Between four tools on a robot's hand sits a stereo camera, and it needs a housing. Zero is the flat metal face that the housing stands on, with M4 threads at (±36, 0) and a cable grommet in the middle, 11.5 mm across and 2 mm high. The camera measures 90 by 26 by 28 mm, has two M3 threads in its back, 44 mm apart, and looks straight away from the face. Its length lies along y, with the lenses 62 mm above zero. A clear 3 mm acrylic window has to close the front. The tools, at 0°, 90°, 180° and 270°, start 64 mm from the axis at zero and lean outward at 45°. The hand turns at up to 180°/s. Only 100 a year are wanted.

With 100 a year, no load but a small camera, and a shape that widens toward the front, printing in ABS beats paying for a mould.

The hood is eight-sided, 100 mm across flats at the base and 172 mm at the front, 66 mm long. Its sides lean out by 36 mm over 44 mm, about 39°, so they stay clear of the tools and print standing on the base without support. The window's four bosses do need support: their flat undersides, 46 mm up, stand out 9.5 mm from the wall. It is broken out through the open front.

A solid block carries the camera's back at 34 mm, which puts the lenses at 62 mm, 1 mm behind the window. Its two screws come up from below through deep holes. A 12.5 mm hole passes the grommet and the cable. Two M4 screws hold the 3 mm floor to the hand; they are reached from the front before the window goes on.

The window lies flush in a 3 mm recess with 0.2 mm of room all round, on four bosses for thread-forming screws.

The part in CadQuery (millimetres):

```python
"""Camera hood."""

import math
import cadquery as cq

WALL = 3
CLEAR = {2: 2.4, 2.5: 2.9, 3: 3.4, 4: 4.5, 5: 5.5, 6: 6.6, 8: 9}
HOOD, HOOD_BOLTS, WINDOW_PCD = (100, 172, 66), [(-36, 0), (36, 0)], 158


def octagon(flats, z):
    sketch = cq.Sketch().regularPolygon(flats / 2 / math.cos(math.pi / 8), 8, 22.5).vertices().fillet(3).reset()
    return sketch.moved(cq.Location((0, 0, z)))


def ruled(*sketches):
    return cq.Workplane("XY").placeSketch(*sketches).loft(ruled=True)


def posts(d, z0, z1):
    return (
        cq.Workplane("XY", origin=(0, 0, z0))
        .polarArray(WINDOW_PCD / 2, 0, 360, 4)
        .circle(d / 2)
        .extrude(z1 - z0)
    )


back, front, length = HOOD
hood = ruled(octagon(back, 0), octagon(front, length - 22), octagon(front, length))
hood = hood.cut(ruled(octagon(back - 2, 3), octagon(front - 5, length - 21), octagon(front - 5, length - WALL)))
hood = hood.cut(cq.Workplane("XY").placeSketch(octagon(front - 3.4, length - WALL)).extrude(WALL))
hood = hood.union(posts(10, length - 20, length - WALL))
hood = hood.cut(posts(2.3, length - WALL - 9, length - WALL))
hood = hood.union(cq.Workplane("XY").rect(24, 68).extrude(length - 32))  # camera's seat
hood = (
    hood.pushPoints([(0, 0)]).circle(12.5 / 2).cutBlind(length)
    .pushPoints([(0, -22), (0, 22)]).circle(CLEAR[3] / 2).cutBlind(length)
    .pushPoints([(0, -22), (0, 22)]).circle(6.5 / 2).cutBlind(length - 36)
    .pushPoints(HOOD_BOLTS).circle(CLEAR[4] / 2).cutBlind(8)
)

result = hood
```
